Where a spraying drone's root arm splits into two folding branches, this piece joins all three. Its datum is the point where their axes meet, with the branches 41.5° either side of the arm's line. The arm, a tube 45 mm across eight flats, ends 30 mm short of the datum, drilled across at 42 and 66 mm for M4 bolts, which run in 6 mm sleeves bonded through it. Each branch brings a threaded spout, 48 mm across with a 26 mm pilot, that seats 40 mm out on four M5 screws, 30° off vertical on a 34 mm circle. Its hinge tongue, 14 mm thick with a 1 mm lining on each face, turns on a vertical M5 pin 28 mm along and 30 mm outboard; a sprung 14 x 12 mm shoe presses from above. A collar screwed onto the spout locks the branch open; when it is home, its dimple lines up with one on top of this piece, over the branch's axis. Each rotor lifts 150 N, 625 mm out. Leads pass to both, and M12 fittings sit at the datum, above and below. Outdoors; 400 a year.

Each branch face carries 150 N x 0.585 m = 88 N m, and faces, slots and pins must agree in angle. One block of 6061-T6, milled in a few set-ups, does that without a welded joint.

The body is 52 mm high. A 16.2 mm slot takes tongue and linings with 0.2 mm of play, and leaves lugs of about 18 mm above and below. A pocket in the upper lug guides the shoe.

Behind, an eight-sided socket 45 mm deep leaves 0.15 mm a side for adhesive, and two cross bolts back up the bond. The shank's wall is 3.35 mm at the bolts. Between and ahead of them, bands are sunk by 1 mm to save weight.

A 40 mm room from behind meets a 26 mm bore from each face, which gives the leads their way and the spouts their pilot. An 18 mm hole lightens the wedge between the branches. The M12 thread goes through top and bottom, so either side takes a fitting.

The part in build123d (millimetres):

```python
"""Fork."""

import math
from build123d import *

FORK_R = 530                                # centre to fork
BRANCH_ANGLE = 41.5                         # each branch, off its root arm
PITCH = {3: 0.5, 4: 0.7, 5: 0.8, 6: 1, 8: 1.25, 12: 1.75}
CORE = {3: 2.5, 4: 3.3, 5: 4.2, 6: 5, 8: 6.8, 12: 10.2}
CLEAR = {3: 3.4, 4: 4.5, 5: 5.5}
LEAD_IN = 0.5
ROOT_AF = 45
ROOT_CORNER = 8
ROOT_TO = 500
SEAT_CORNER, BOND_GAP = 7.2, 0.15
FORK_H, FORK_BACK = 52, -75
FORK_SCREW_X = (-66, -42)
FORK_FACE, FORK_FACE_W, LUG_BACK, LUG_Y = 40, 25, -9, 52
FORK_SHANK_END, MAST_THREAD = -22, 12
FORK_BAND_X, FORK_BAND_W, FORK_RIB_H = (-60, -36), 12, 1  # sunk bands leave a rib round the shank at each bolt
FORK_HOLLOW = (18, 35)                      # lightens the wedge between the branches: diameter and place
FORK_WAY_D, FORK_WAY_END, FORK_ROOM, FORK_ROOM_END = 26, -10, 40, -10  # cable ways
PIN_U, PIN_V, PIN_HOLE = 28, 30, 5.1
PIN_HEAD = (10, -23)                        # counterbore: diameter and floor
TONGUE_T = 14
LINING_T = 1
SLOT_PLAY = 0.2
SLOT_LOW, SLOT_HIGH, SLOT_FROM, SLOT_FLOOR = -TONGUE_T / 2 - LINING_T, TONGUE_T / 2 + LINING_T + SLOT_PLAY, 4, 19
SHOE_SIZE = (14, 12, 3.5)
SHOE_PLAY = 0.15
SPOUT_PCD = 34
SPOUT_ANGLES = (30, 150, 210, 330)
HOME_MARK = (2.5, 0.5)
FORK_MARK_U = 36


def turn(x, y, angle):
    a = math.radians(angle)
    return x * math.cos(a) - y * math.sin(a), x * math.sin(a) + y * math.cos(a)


def mirrored(half):
    """An outline that is symmetric about its first axis, from the corners above it."""
    return [*half, *[(x, -y, *r) for x, y, *r in reversed(half) if y]]


def quartered(quarter):
    """An outline that is symmetric about both axes, from the corners of one quarter."""
    return mirrored([*quarter, *[(-x, y, *r) for x, y, *r in reversed(quarter) if x]])


def octagon(half_x, half_y, cut_x, cut_y, *radius):
    return quartered([(half_x, half_y - cut_y, *radius), (half_x - cut_x, half_y, *radius)])


def root_section(flats, radius):
    cut = flats / 2 * (1 - math.tan(math.radians(22.5)))
    return octagon(flats / 2, flats / 2, cut, cut, radius)


def level(z):
    return Plane.XY.offset(z)


def outline(corners, plane=Plane.XY):
    """A closed sketch; a corner with a third number is rounded by it."""
    with BuildSketch() as sketch:
        twice_area = sum(a[0] * b[1] - b[0] * a[1] for a, b in zip(corners, [*corners[1:], corners[0]]))
        Polygon(*[c[:2] for c in (corners if twice_area > 0 else corners[::-1])], align=None)
        for x, y, *radius in corners:
            if radius:
                fillet(sketch.vertices().sort_by_distance((x, y, 0))[0], radius[0])
    return plane * sketch.sketch


def discs(d, spots=((0, 0),), plane=Plane.XY):
    with BuildSketch() as sketch:
        with Locations(*spots):
            Circle(d / 2)
    return plane * sketch.sketch


def pads(w, h, r, spots=((0, 0),), plane=Plane.XY):
    """Rectangles with round corners; slots, where the radius is half the width."""
    with BuildSketch() as sketch:
        with Locations(*spots):
            if r >= min(w, h) / 2:
                SlotOverall(max(w, h), min(w, h), rotation=90 * (h > w))
            else:
                RectangleRounded(w, h, r) if r else Rectangle(w, h)
    return plane * sketch.sketch


def half_section(profile):
    """The sketch of a turned shape, from (diameter, z) corners."""
    return outline([(d / 2, z) for d, z in profile], Plane.XZ)


def cut(sketch, depth):
    extrude(sketch, amount=depth, mode=Mode.SUBTRACT)


def tapped(d, depth, spots, plane):
    """Blind threads into the plane, drilled three pitches deeper."""
    cut(discs(d, spots, plane), -depth)
    cut(discs(CORE[d], spots, plane), -depth - 3 * PITCH[d])


def seat(d, depth, plane):
    """A bore into the plane, with its lead-in."""
    bore = half_section([(0, 0), (d + 2 * LEAD_IN, 0), (d, -LEAD_IN), (d, -depth), (0, -depth)])
    revolve(plane * bore, Axis(plane.origin, plane.z_dir), mode=Mode.SUBTRACT)


def facing(origin, normal, x_dir):
    return Plane(origin, x_dir=x_dir, z_dir=normal)


def branch_plane(side, u):
    """Square to a branch, looking outward; its x points to the hinge."""
    return facing((*turn(u, 0, side * BRANCH_ANGLE), 0), (*turn(1, 0, side * BRANCH_ANGLE), 0), (*turn(0, side, side * BRANCH_ANGLE), 0))


PIN_SPOTS = [turn(PIN_U, side * PIN_V, side * BRANCH_ANGLE) for side in (-1, 1)]
SPOUT_SCREW_SPOTS = [turn(SPOUT_PCD / 2, 0, a) for a in SPOUT_ANGLES]  # up and toward the hinge
FORK_MARK_SPOTS = [turn(FORK_MARK_U, 0, side * BRANCH_ANGLE) for side in (-1, 1)]
FORK_BAND = root_section(FORK_H - 2 * FORK_RIB_H, ROOT_CORNER + 4 - FORK_RIB_H)

lug_v = (LUG_Y - FORK_FACE * math.sin(math.radians(BRANCH_ANGLE))) / math.cos(math.radians(BRANCH_ANGLE))
plan = [(*turn(FORK_FACE, -FORK_FACE_W, BRANCH_ANGLE), 3), (*turn(FORK_FACE, lug_v, BRANCH_ANGLE), 8), (LUG_BACK, LUG_Y, 6), (LUG_BACK, FORK_H / 2, 7.5), (FORK_BACK, FORK_H / 2)]
back = facing((FORK_BACK, 0, 0), (-1, 0, 0), (0, 1, 0))
with BuildPart() as fork:
    extrude(outline(mirrored(plan)), amount=FORK_H / 2, both=True)
    with BuildSketch(back) as corners:
        Rectangle(FORK_H + 2, FORK_H + 2)
        add(outline(root_section(FORK_H, ROOT_CORNER + 4)), mode=Mode.SUBTRACT)
    cut(corners.sketch, FORK_BACK - FORK_SHANK_END)
    with BuildSketch(*[Plane.YZ.offset(x) for x in FORK_BAND_X]):
        Rectangle(FORK_H + 2, FORK_H + 2)
        add(outline(FORK_BAND), mode=Mode.SUBTRACT)
    extrude(amount=FORK_BAND_W, mode=Mode.SUBTRACT)
    cut(outline(root_section(ROOT_AF + 2 * BOND_GAP, SEAT_CORNER), back), FORK_BACK - (ROOT_TO - FORK_R))
    chamfer(fork.faces().sort_by(Axis.X)[0].inner_wires()[0].edges(), LEAD_IN)
    cut(discs(FORK_ROOM, plane=back), FORK_BACK - FORK_ROOM_END)
    for side in (1, -1):
        face = branch_plane(side, FORK_FACE)
        seat(FORK_WAY_D, FORK_FACE - FORK_WAY_END, face)
        cut(pads(60, SLOT_HIGH - SLOT_LOW, 5.5, [(SLOT_FROM + 30, side * SLOT_PLAY / 2)], face), SLOT_FLOOR - FORK_FACE)
        tapped(5, 11, [(v, z) for z, v in SPOUT_SCREW_SPOTS], face)
    for d, spots in ((PIN_HOLE, PIN_SPOTS), (MAST_THREAD, [(0, 0)]), (FORK_HOLLOW[0], [(FORK_HOLLOW[1], 0)])):
        cut(discs(d, spots, level(-FORK_H / 2)), FORK_H)
    cut(pads(*[size + SHOE_PLAY for size in SHOE_SIZE], PIN_SPOTS), FORK_H)
    cut(discs(HOME_MARK[0], FORK_MARK_SPOTS, level(FORK_H / 2)), -HOME_MARK[1])
    cut(discs(PIN_HEAD[0], PIN_SPOTS, level(PIN_HEAD[1])), -FORK_H)
    extrude(discs(CLEAR[4], [(x, 0) for x in FORK_SCREW_X], Plane.XZ), amount=FORK_H, both=True, mode=Mode.SUBTRACT)

result = fork.part
```
